- Core of a rimless rover wheel: joins three spokes to the drive's collar. Make 18 a year.
- Datum: the collar's face, z = 0, on the axle, outward positive.
- Collar: spigot 29.96 across and 11 long; three M4 threads, 7.3 deep, on a 42 circle. Its retaining washer and screw head, 27 across, reach z = 24.
- Spokes: 120 degrees apart, 44 wide along the axle from z = 0. Each root is flat, 27 from the axis, with four M4 screws 20 apart along the axle and 9 across it. The screws reach 8.5 deep.
- Outer cover at z = 44: three M5 screws on a 42 circle, midway between the collar's.
- Peak torque 23 N m, which may all go through one spoke; hard landings.
- Mud and water get in.

Flat spoke roots want flat seats, so the hub is a round piece, 60 across and 44 long, with three flats 27 from the axis. Between the flats, scallops of radius 27 take out metal that carries little and leave 6.5 mm round the 30 mm bore. I mill it from 6061, which holds the spokes' M4 threads over 12 mm, more than the screws reach.

Torque crosses to the collar by friction. Three M4 screws at about 4 kN each, a friction of 0.15 and a radius of 21 mm give 38 N m, against 23 needed. Their heads sit 11 mm deep in counterbores, so that 40 mm screws reach the collar's threads.

The bore runs right through and clears the collar's washer and screw. Water that collects there leaves by two 2.5 mm holes in each scallop. The cover's M5 threads are 10.5 deep, with their core holes drilled through.

The model, in CadQuery:

```python
"""Hub."""

import math
import cadquery as cq

CLEAR = {2: 2.4, 2.5: 2.9, 3: 3.4, 4: 4.5, 5: 5.5, 6: 6.6, 8: 9}
PITCHES = {2: 0.4, 2.5: 0.45, 3: 0.5, 4: 0.7, 5: 0.8, 6: 1, 8: 1.25}
WHEEL_W = 44
HUB_D = 60
HUB_FLAT = 27
HUB_BORE = 30
HUB_PCD = 42
SCALLOP_R, SCALLOP_FLOOR, HUB_CBORE, HUB_DRAIN = 27, 21.5, (7.5, 11), 2.5
COVER_TAP = 10.5
ROOT_SCREW_U = 4.5
SCREW_SPREAD = 10
SIDES = (1, -1)


def polar(r, angles):
    return [(r * math.cos(math.radians(a)), r * math.sin(math.radians(a))) for a in angles]


def spaced(count, start=0):
    return [start + k * 360 / count for k in range(count)]


HUB_HOLES, COVER_HOLES = polar(HUB_PCD / 2, spaced(3, 60)), polar(HUB_PCD / 2, spaced(3))


def drill(plane, points, d, depth):
    """Holes into a plane, as a solid to subtract."""
    return cq.Workplane(plane).pushPoints(points).circle(d / 2).extrude(-depth)


def hub_blank():
    triangle = cq.Workplane("XY").transformed(rotate=(0, 0, -90)).polygon(3, 4 * HUB_FLAT).extrude(WHEEL_W)
    scallops = (
        cq.Workplane("XY")
        .pushPoints(polar(SCALLOP_FLOOR + SCALLOP_R, spaced(3, -90)))
        .circle(SCALLOP_R)
        .extrude(WHEEL_W)
    )
    return cq.Workplane("XY").circle(HUB_D / 2).extrude(WHEEL_W).intersect(triangle).cut(scallops)


def hub_faces(start):
    """Three planes round the hub at the flats' distance, with x along the axle."""
    return [
        cq.Plane(origin=(*polar(HUB_FLAT, [a])[0], WHEEL_W / 2), xDir=(0, 0, 1), normal=(*polar(1, [a])[0], 0))
        for a in spaced(3, start)
    ]


ROOT_SCREWS = [(s * SCREW_SPREAD, t * ROOT_SCREW_U) for s in SIDES for t in SIDES]

hub = (
    hub_blank()
    .faces(">Z")
    .workplane(origin=(0, 0, 0))
    .hole(HUB_BORE)
    .edges("%CIRCLE")
    .edges(cq.selectors.RadiusNthSelector(0))
    .chamfer(0.5)
)
hub = (
    hub.faces(">Z")
    .workplane(origin=(0, 0, 0))
    .pushPoints(HUB_HOLES)
    .cboreHole(CLEAR[4], *HUB_CBORE)
    .pushPoints(COVER_HOLES)
    .cboreHole(5 - PITCHES[5], 5, COVER_TAP)
)
for flat in hub_faces(90):
    hub = hub.cut(drill(flat, ROOT_SCREWS, 4, HUB_FLAT - 10))
for scallop in hub_faces(-90):
    hub = hub.cut(drill(scallop, [(s * SCREW_SPREAD, 0) for s in SIDES], HUB_DRAIN, HUB_FLAT - 10))

result = hub
```
